- Holds the first clamp for two cable conduits, out beyond the rim of a robot's turning body.
- Mounts on a flat, milled pad with two M6 threads, 26 mm apart on a line that runs outward. Datum: the inner thread.
- The clamp's single M6 screw comes up from below, 76 mm from the datum, where it is clear of the body.
- The clamp is 84 mm long along that line and 30 mm wide. It stands on the same side as the heads of the mounting screws, which are 10 mm across.
- The conduits tug as the body swings: allow 100 N at the clamp in any direction.
- Spatter and dust. 3,000 a year.

Three holes in a line and a small load need no more than a flat strip. I cut it by laser from 4 mm S355, 116 × 32 mm, with no bend to set up.

The width follows the 30 mm clamp. The clamp begins 34 mm from the datum, and the outer mounting head ends at 31 mm, so a key still reaches that screw. The clamp overhangs the strip's end by 12 mm, which its middle screw allows.

A lift of 100 N acts 50 mm from the outer mounting screw. Across the 6.6 mm hole there, 25.4 mm of width remains: 5,000 N mm / (25.4 × 4² / 6) = 74 MPa, far below the steel's 355. Corners are rounded to 5 mm. Tumbling takes the sharpness off the edges, so that the black powder coat holds there and nobody is cut while laying cables.

The model, in FreeCAD:

```python
"""Turret bracket. The datum, the inner thread, is at x = -16, y = 0; x runs outward, and the face at z = 0 lies on the pad."""

import FreeCAD as App
import Part
from FreeCAD import Vector

CLEAR = {3: 3.4, 4: 4.5, 5: 5.5, 6: 6.6, 8: 9, 10: 11}
TURRET_BRACKET_SCREWS = [(-16, 0), (10, 0)]
TURRET_SHEET = 4
TURRET_HOLDER_X = 60


def oblong(x0, x1, y0, y1, radius, thickness):
    box = Part.makeBox(x1 - x0, y1 - y0, thickness, Vector(x0, y0, 0))
    corners = [e for e in box.Edges if abs(e.CenterOfMass.z - thickness / 2) < 1e-6]
    return box.makeFillet(radius, corners)


def disc(d, thickness, x=0, y=0):
    return Part.makeCylinder(d / 2, thickness, Vector(x, y, 0))


web = oblong(-26, TURRET_HOLDER_X + 30, -16, 16, 5, TURRET_SHEET)
holes = [disc(CLEAR[6], TURRET_SHEET, *p) for p in [*TURRET_BRACKET_SCREWS, (TURRET_HOLDER_X, 0)]]

result = web.cut(holes)
Part.show(result)
```
